- Holds the safety brake on the lift screw of a patient couch.
- Datum: screw axis, horizontal; brake's mounting face z = 0, z away from the brake; y up.
- Brake: 160 in diameter, 72 long, 8 kg, on the side z < 0. Centring boss 60 × 3; M8 threads on a 70 mm radius every 60°, starting at 30°.
- Base: steel, its top at y = −55, with M8 threads at x = ±92, z = 7.5. It is cut open under the brake.
- The screw's 19 mm hexagon end must stay reachable through the part.
- Holding torque 120 N m, either way.
- Brake and part are joined on the bench, then bolted down from above.
- 15 a year.

120 N m must pass from the brake into two bolts in the base. An upright plate with a broad foot does it directly: S355, 15 mm thick, cut from plate, drilled and painted.

The base bolts stand 184 mm apart, so the torque puts 120/0.184 = 650 N on each. Their holes run down through the plate's own thickness: 9 mm in 15 leaves 3 mm on either side, and the 13 mm heads still sit fully on the foot. That sets the thickness.

The foot is 208 mm wide and 25 high. Above it the plate narrows to 156 mm, which clears a key for the bolts.

Of the brake's six threads, one lies below the base and one above the plate's top edge at y = 50. The other four carry 120/(4 × 0.07) = 430 N each, through countersunk M8 screws. A 60.6 mm bore takes the brake's boss with 0.3 mm of play all round and leaves the hexagon open.

CAD program (build123d, mm):

```python
"""Brake plate."""

import math
from build123d import *

def sin(degrees):
    return math.sin(math.radians(degrees))


def cos(degrees):
    return math.cos(math.radians(degrees))


def ring(radius, count, start=0, centre=(0, 0)):
    return [(centre[0] + radius * cos(start + 360 * k / count), centre[1] + radius * sin(start + 360 * k / count)) for k in range(count)]


def pair(size, centre=0):
    return (centre - size, centre + size)


def boss(d, start, end, points=((0, 0),), plane=Plane.XY, mode=Mode.ADD):
    """Round bosses square to a plane, between two offsets from it."""
    add([Solid.make_cylinder(d / 2, end - start, Plane(plane.from_local_coords((*p, start)), plane.x_dir, plane.z_dir)) for p in points], mode=mode)


def bore(d, start, end, points=((0, 0),), plane=Plane.XY):
    boss(d, start, end, points, plane, Mode.SUBTRACT)


def outline(corners, radius=0):
    with BuildSketch(mode=Mode.PRIVATE) as shape:
        area = sum(a[0] * b[1] - b[0] * a[1] for a, b in zip(corners, corners[1:] + corners[:1]))
        Polygon(*(corners if area > 0 else corners[::-1]), align=None)
        if radius:
            fillet(shape.vertices(), radius)
    return shape.sketch


def mirrored(half, axis=0):
    """A whole outline from its half; axis is the coordinate that changes sign."""
    return half + [(-u, v) if axis == 0 else (u, -v) for u, v in half[::-1]]


def plate(corners, thickness, radius=0):
    add(Solid.extrude(outline(corners, radius).face(), (0, 0, thickness)))


CLEAR = {3: 3.4, 4: 4.5, 5: 5.5, 6: 6.6, 8: 9, 10: 11, 12: 13.5, 16: 17.5, 20: 22, 24: 26}
SUNK_HEAD = {3: 6.72, 4: 8.96, 5: 11.2, 6: 13.44, 8: 17.92, 10: 22.4, 12: 26.88, 16: 33.6}


def countersink(size, top, bottom, points, plane=Plane.XY):
    """Holes for ISO 10642 screws whose heads lie flush with the offset top."""
    way, r = math.copysign(1, bottom - top), SUNK_HEAD[size] / 2
    bore(CLEAR[size], min(top, bottom), max(top, bottom), points, plane)
    add([Solid.make_cone(r, size / 2, r - size / 2, Plane(plane.from_local_coords((x, y, top)), z_dir=plane.z_dir * way)) for x, y in points], mode=Mode.SUBTRACT)


FOOT_Z = 20
FOOT_T = 20
DECK_Z = FOOT_Z + FOOT_T
PIVOT_RISE = 55
PIVOT_X, PIVOT_Z = 535, DECK_Z + PIVOT_RISE
PLATFORM_Z = 700
LIFT_RANGE = (-325, 400)
LINK = 680
STAGE = (PLATFORM_Z - PIVOT_RISE - PIVOT_Z) / 2


def slider_x(lift):
    return PIVOT_X + math.sqrt(LINK ** 2 - (STAGE + lift / 2) ** 2)


CROSSHEAD_L = 80
TRUNNION_SHIFT = -10
THRUST_T = 25
MOTOR_PLATE_T = 15
THRUST_X = slider_x(LIFT_RANGE[1]) - TRUNNION_SHIFT - CROSSHEAD_L / 2 - THRUST_T  # place of the thrust plate, a separate part at the screw's other end, which stops the lift at the top
HUB_L = 35
SPIDER_T = 20
SCREW_SHOULDER, GEARBOX_COLLAR = -60, 4  # from the thrust plate, and from the gearbox's face
COUPLING_X = THRUST_X + SCREW_SHOULDER - 2 * HUB_L - SPIDER_T
MOTOR_PLATE_X = COUPLING_X - GEARBOX_COLLAR - 1
BRAKE_PLATE_X = 1353
BRAKE_SCREWS = [p for p in ring(70, 6, 30) if abs(p[0]) > 1]
UPRIGHT_BOLTS = [(x + MOTOR_PLATE_T / 2, y) for x, half in ((MOTOR_PLATE_X, 64), (BRAKE_PLATE_X, 92)) for y in pair(half)]

with BuildPart() as upright:
    plate(mirrored([(104, -PIVOT_RISE), (104, -30), (78, -30), (78, 40), (68, 50)]), MOTOR_PLATE_T)
    bore(60.6, 0, MOTOR_PLATE_T)
    countersink(8, MOTOR_PLATE_T, 0, BRAKE_SCREWS)
    bore(CLEAR[8], 30, PIVOT_RISE, [(y, MOTOR_PLATE_T / 2) for _, y in UPRIGHT_BOLTS[2:]], Plane.XZ)

result = upright.part
```
